Two slides in a plate reader are each pushed by an 8 mm lead screw that runs beside them, and one common part is to join nut and slide on both, which makes 1200 a year. The nut has a body 10.2 mm across and 8 mm long, and a 22 mm flange with two 3.4 mm holes 16 mm apart; the flange sits on the part's front face on one slide and on its back face on the other. The screw's axis lies 14 mm above the slide's flat top and 19 or 23 mm outside its edge, M3 screws come up through the slide 32 and 60 mm from that axis, a wall stands 20 mm beyond it, and the motor at full current pushes with up to 350 N.

One bar serves both slides because the nut's two M3 threads run right through it, so the flange can be screwed to either face. It is sawn 82 mm long from aluminium 6061-T6 flat bar, 30 x 10 mm, as 28 mm is not a usual stock width. One long edge is milled to bring it to 28 mm, then it is drilled and tapped in a jig.

The nut's hole is 10.6 mm for a 10.2 mm body. With the play in the flange's holes, this lets the nut find the screw's line before it is tightened, so that the screw is not bent at every pass.

The 10 mm thickness takes the whole 8 mm body. It also carries the push: at the first fixing screw, 32 mm from the axis, the stress is 350 x 32 / ((28 x 10³ - 14 x 5³) / 60) = 26 MPa with the screw's hole taken out, which is little for this alloy.

Two M5 threads enter the lower edge, 14 mm deep, with 2.5 mm of wall on either side. The bar ends 14 mm beyond the axis, 6 mm short of the wall.

Two M3 screws, as the brief has them, would not hold the bar still at the full push. The lever loads the nearer one across with 350 x 60 / 28 = 750 N, while an M3 screw tightened to about 2 kN holds only some 0.15 x 2000 = 300 N by friction. In a jam the bar would turn within the play of the slide's holes and leave the nut askew on its screw. So both threads are M5: tightened to 6 kN, each screw holds 0.15 x 6000 = 900 N. The designers of the two slides are asked for 5.5 mm holes in place of those for M3, with room below for heads 8.5 mm across and 5 mm high. The screws become M5 x 20 through the slide that is 8 mm thick and M5 x 16 through the one of 6 mm, and reach 12 and 10 mm into the bar.

The model, in CadQuery:

```python
"""Nut link. The lead screw's axis is Z; Y points up, away from the slide."""

import math
import cadquery as cq

PITCH = {5: 0.8}
NUTS = {8: (10.2, 22, 3.5, 8, 3)}  # by lead screw: body, flange, its height, screw radius, thread
NUT_PLAY = 0.4  # a nut finds its screw's line before it is tightened
LINK_T, LINK_H, LINK_HOLES = 10, 14, (32, 60)  # the bar between a nut and what it drives
TRAY_T = 8
SCREWS = {  # thread, length, what it clamps
    "Slider link screw": (5, 20, TRAY_T),  # M3 would slip at the motor's full push
}


def make_nut_link():
    body, _, _, screw_r, thread = NUTS[8]
    d, length, grip = SCREWS["Slider link screw"]
    return (
        cq.Workplane("XY")
        .box(LINK_H + LINK_HOLES[1] + 8, 2 * LINK_H, LINK_T, centered=False)
        .translate((-LINK_H, -LINK_H, 0))
        .faces(">Z").workplane(origin=(0, 0, 0))
        .hole(body + NUT_PLAY)
        .pushPoints([(-screw_r, 0), (screw_r, 0)])
        .hole(thread)
        .copyWorkplane(cq.Workplane("XZ", origin=(0, -LINK_H, 0)))
        .pushPoints([(x, LINK_T / 2) for x in LINK_HOLES])
        .hole(d, length - grip + math.ceil(2 * PITCH[d]))
    )


result = make_nut_link()
```
